A toothed belt on a robot's elbow runs in a metal case that is open at the front, and this piece closes it against welding spatter and fingers. Measured sideways from the forearm's axis, the case's front face runs from 57 to 150 mm and 42 mm up and down, with its two outer corners rounded to 8 mm. Four M4 threads, 8 deep, lie at 66 and 138 mm, 37.5 above and below the axis. The painted elbow housing stands up past the face at 57 mm. Inside, the washer on the pulley's shaft stops 1.5 mm behind the face. It comes off whenever the belt is tensioned. 400 a year.

Nothing loads this lid, but hot spatter lands on it, which rules out thin plastic. A flat blank of 2 mm S235, cut by laser, is enough: the pulley's washer stays 1.5 mm behind the face, so no dish or bend is needed.

The outline follows the case, with the same 8 mm outer corners, so no edge stands out to catch a cable. Only the edge beside the elbow housing is different. It is set back 0.5 mm, to 57.5, so that the coated lid drops in without scraping the housing's paint. The lid is then 92.5 by 84 mm.

Four 4.5 mm holes match the case's threads, and the 0.5 mm of play in them takes up the scatter between the two pieces. The screws are low button heads, quick to undo for tensioning. It is tumbled, as hands meet its edges, then powder coated.

The part in CadQuery (millimetres):

```python
"""Belt lid."""

import cadquery as cq

CLEAR = {3: 3.4, 4: 4.5, 5: 5.5, 6: 6.6, 8: 9, 10: 11, 12: 13.5, 16: 18}

BELT_SEAT = -57
CASE_END = -150
CASE_HALF = 42
CASE_LID_TAPS = [(u, v) for u in (66, 138) for v in (-37.5, 37.5)]
COVER_SHEET = 2

START = -BELT_SEAT + 0.5

lid = (
    cq.Workplane("XY", origin=(START, 0, 0))
    .box(-CASE_END - START, 2 * CASE_HALF, COVER_SHEET, centered=(False, True, False))
    .edges("|Z and >X")
    .fillet(8)
    .faces(">Z")
    .workplane(origin=(0, 0, 0))
    .pushPoints(CASE_LID_TAPS)
    .hole(CLEAR[4])
)

result = lid
```
